The front of a rack power unit has five status lamps, and this part gives them a clean, labelled background. It also hides two flush fixings in the painted steel wall.

All sizes are in mm from the middle lamp column, at the height of the single right-hand lamp. The lamps are 3 in diameter and stand 0.85 out of the wall, at (-20, ±7.5), (0, ±7.5) and (20, 0). The fixings are at (±29, 0). The wall runs from 19.4 below to 23.25 above, and its top and bottom edges round off over the last 2. To the right it ends at x = 62.5, where a removable panel begins; to the left there is free wall to x = -200.

It gets wiped clean and sees indoor air only. We need 3,000 a year.

A label that is wiped but carries no load can be film. I use 0.25 mm polycarbonate with an adhesive back, so the lamps still stand 0.6 mm proud and can be seen from the side.

The outline is 137 × 39 mm with 0.8 mm corners. It covers both fixings and leaves room for lettering. The right edge stops 0.4 mm short of the wall's end, so the removable panel can't catch and lift it. The height takes all the flat of the wall. The top and bottom edges run 0.2 mm onto the rounds, where the surface has dropped by less than 0.01 mm, so the adhesive still holds.

The five holes are 3.6 mm, which leaves 0.3 mm round each lamp for placing by hand. Holes of this size, at least 15 mm apart, suit a steel-rule die, which cuts the outline and holes in one stroke.

CAD program (CadQuery, mm):

```python
"""Lamp overlay."""

import cadquery as cq

HEIGHT = 43.65
T = 1
WALL_H = HEIGHT - T
BAY = (58.2, 191.8)
FILM = 0.25
LED_HOLE = 3.6
LAMP_X, LAMP_Z, LAMP_PITCH = -4.3, 19.4, (20, 15)
LAMPS = [(i * LAMP_PITCH[0], s * LAMP_PITCH[1] / 2) for i in (-1, 0) for s in (1, -1)] + [(LAMP_PITCH[0], 0)]
LAMP_OVERLAY = (137, 39)
LAMP_OVERLAY_AT = (BAY[0] - 0.4 - LAMP_OVERLAY[0] / 2, WALL_H / 2)
FACE_CORNER = 0.8

holes = cq.Workplane("XY").pushPoints(LAMPS).circle(LED_HOLE / 2).extrude(FILM)

overlay = (
    cq.Workplane("XY")
    .moveTo(LAMP_OVERLAY_AT[0] - LAMP_X, LAMP_OVERLAY_AT[1] - LAMP_Z)
    .rect(*LAMP_OVERLAY)
    .extrude(FILM)
    .edges("|Z")
    .fillet(FACE_CORNER)
    .cut(holes)
)

result = overlay
```
